A belt pulley has to be fixed on a hollow shaft too thin for a keyway. This part wedges between the two. It must carry 70 N m without slip or backlash, run true at 6,000 rpm, and come loose for service without a puller.

Datum: the pulley's rear face, plus rearwards. The shaft is 50 mm and ground. The pulley's bore is a cone, 52.8 mm at −16 and 62.4 mm at 0. A clamp ring, drawn forward by screws, presses on the part's large end at +2; its recess there is 64.6 mm across. It can follow for 0.5 mm. We build 600 spindles a year, with one in each.

The pulley's cone grows 0.6 mm in diameter per millimetre, 16.7° to the axis, and the sleeve copies it: 54 mm at −14, 63.6 mm at +2, with a 50 mm bore. This angle is more than twice the friction angle of oiled steel, about 7°, so the sleeve backs out once the ring is slackened.

At −14 it ends 2 mm short of the cone's small end and has room to be drawn in.

A closed ring would resist shrinking onto the shaft. One slit, 1 mm wide, lets it close by up to 0.3 mm in diameter, far more than the fit needs. The wall is 2 mm at the thin end, so it follows the shaft easily.

I turn it from pre-hardened 42CrMo4 tube and grind bore and cone. The slit comes last, as the sleeve would spring out of round if it were ground after slitting.

The model, in build123d:

```python
"""Taper sleeve. The clamp ring wedges it between shaft and pulley.

The pulley's rear face, the datum, is at Z = 375; Z grows rearwards.
"""

import math
from build123d import *

EDGE = 0.5
FLANGE_D = 165
PULLEY_SEAT_D = 50
WEDGE_Z, WEDGE_L, WEDGE_D, WEDGE_TAPER, WEDGE_SLIT = 361, 16, 54, 0.6, 1  # steep enough to let go when slackened


def wedge_d(z):
    return WEDGE_D + (z - WEDGE_Z) * WEDGE_TAPER


def plain(d, start, end, edge=EDGE):
    return [(d, start, edge), (d, end, edge)]


def chamfered(points):
    """A closed contour with its chamfers cut."""
    result = []
    for k, (d, z, *edge) in enumerate(points):
        for d1, z1, *_ in (points[k - 1], points[(k + 1) % len(points)]) if edge else ():
            share = edge[0] / math.hypot((d1 - d) / 2, z1 - z)
            result.append((d + (d1 - d) * share, z + (z1 - z) * share))
        if not edge:
            result.append((d, z))
    return result


def half_section(outside, inside, grooves=(), recesses=()):
    """The sketch that a turned piece is revolved from; grooves open outward, recesses inward."""
    with BuildSketch(Plane.XZ) as sketch:
        Polygon(*[(d / 2, z) for d, z in chamfered(inside[::-1] + outside)], align=None)
        for rim, cuts in ((FLANGE_D, grooves), (0, recesses)):
            for d, start, end in cuts:
                with Locations(((d + rim) / 4, (start + end) / 2)):
                    Rectangle(abs(rim - d) / 2, end - start, mode=Mode.SUBTRACT)
    return sketch.sketch


WEDGE_END_Z = WEDGE_Z + WEDGE_L
WEDGE_OUT = [(WEDGE_D, WEDGE_Z, EDGE), (wedge_d(WEDGE_END_Z), WEDGE_END_Z, 0.3)]
WEDGE_IN = plain(PULLEY_SEAT_D, WEDGE_Z, WEDGE_END_Z)

with BuildPart() as sleeve:
    revolve(half_section(WEDGE_OUT, WEDGE_IN), Axis.Z)
    with Locations((0, WEDGE_D / 2, WEDGE_Z)):
        Box(WEDGE_SLIT, WEDGE_D / 2, 3 * WEDGE_L, mode=Mode.SUBTRACT)

result = sleeve.part
```
